As a printer's bridge rises, a fixed upright wire, 2.5 mm thick and bent to the vessel's outline, steers the nozzle through this arm. All x values are from the nozzle, y and z from the arm's centre line: the carriage ends at x 63 with a socket 8.2 mm deep, 10.2 mm wide and 6.2 mm high, and the wire wanders between x 79 and 98 and leans up to 30° sideways. It slides between two steel pins, 2 mm thick and 32 mm long, which lie along x from 71 to 103 at y ±2.8; a separate end piece from x 94 holds their far ends. The side force is 3 N; 20 a year.

The arm has to hold two pins and keep its own body away from a leaning wire. I print it flat and solid in PETG; the steel pins take the rubbing.

The pins are bonded in 2.2 mm holes, 5 mm deep, between x 71 and 76. From there a 10 mm wide window is open to the arm's end at x 91. At 5 mm below centre, a wire leaning 30° lies 2.9 mm aside and needs another 1.4 mm for its half thickness. Pressed against one pin, it sits 0.2 mm further over. That is 4.5 mm of the 5 mm available, so it touches only the pins.

The body is 14 mm wide, which leaves a 2 mm cheek on each side of the window. It is 10 mm high at the root and 8 mm from x 81 on.

An 8 x 10 x 6 mm tenon with chamfered edges is bonded into the carriage. Its flat sides stop the arm from turning.

CAD program (CadQuery, mm):

```python
"""Follower. x is measured from the nozzle."""

import cadquery as cq

GLUE = 0.2
LEAD_IN = 0.5
CARRIAGE_REAR = 63
FOLLOWER_WIDTH = 14
FOLLOWER_TENON = (8, 10, 6)
FOLLOWER_END = 91
GUIDE_PIN_D, GUIDE_PIN_L, GUIDE_PIN_X, GUIDE_PIN_GAP, GUIDE_WINDOW = 2, 32, 71, 5.6, (76, 100, 10)
SIDES = (-1, 1)


def guide_cuts():
    """The window for the wire and the holes of the two steel pins that it slides between."""
    start, end, width = GUIDE_WINDOW
    window = cq.Workplane("XY", origin=((start + end) / 2, 0, 0)).box(end - start, width, 20)
    pins = (
        cq.Workplane("YZ", origin=(GUIDE_PIN_X, 0, 0))
        .pushPoints([(s * GUIDE_PIN_GAP / 2, 0) for s in SIDES])
        .circle((GUIDE_PIN_D + GLUE) / 2)
        .extrude(GUIDE_PIN_L)
    )
    return window.union(pins)


tenon = cq.Workplane("XY", origin=(CARRIAGE_REAR - FOLLOWER_TENON[0], 0, 0)).box(
    *FOLLOWER_TENON, centered=(False, True, True)
)

follower = (
    cq.Workplane("XZ")
    .polyline([(CARRIAGE_REAR, -5), (FOLLOWER_END - 1, -5), (FOLLOWER_END, -4), (FOLLOWER_END, 2), (FOLLOWER_END - 1, 3), (81, 3), (81, 5), (CARRIAGE_REAR, 5)])
    .close()
    .extrude(FOLLOWER_WIDTH / 2, both=True)
    .union(tenon)
    .faces("<X")
    .edges()
    .chamfer(LEAD_IN)
    .cut(guide_cuts())
)

result = follower
```
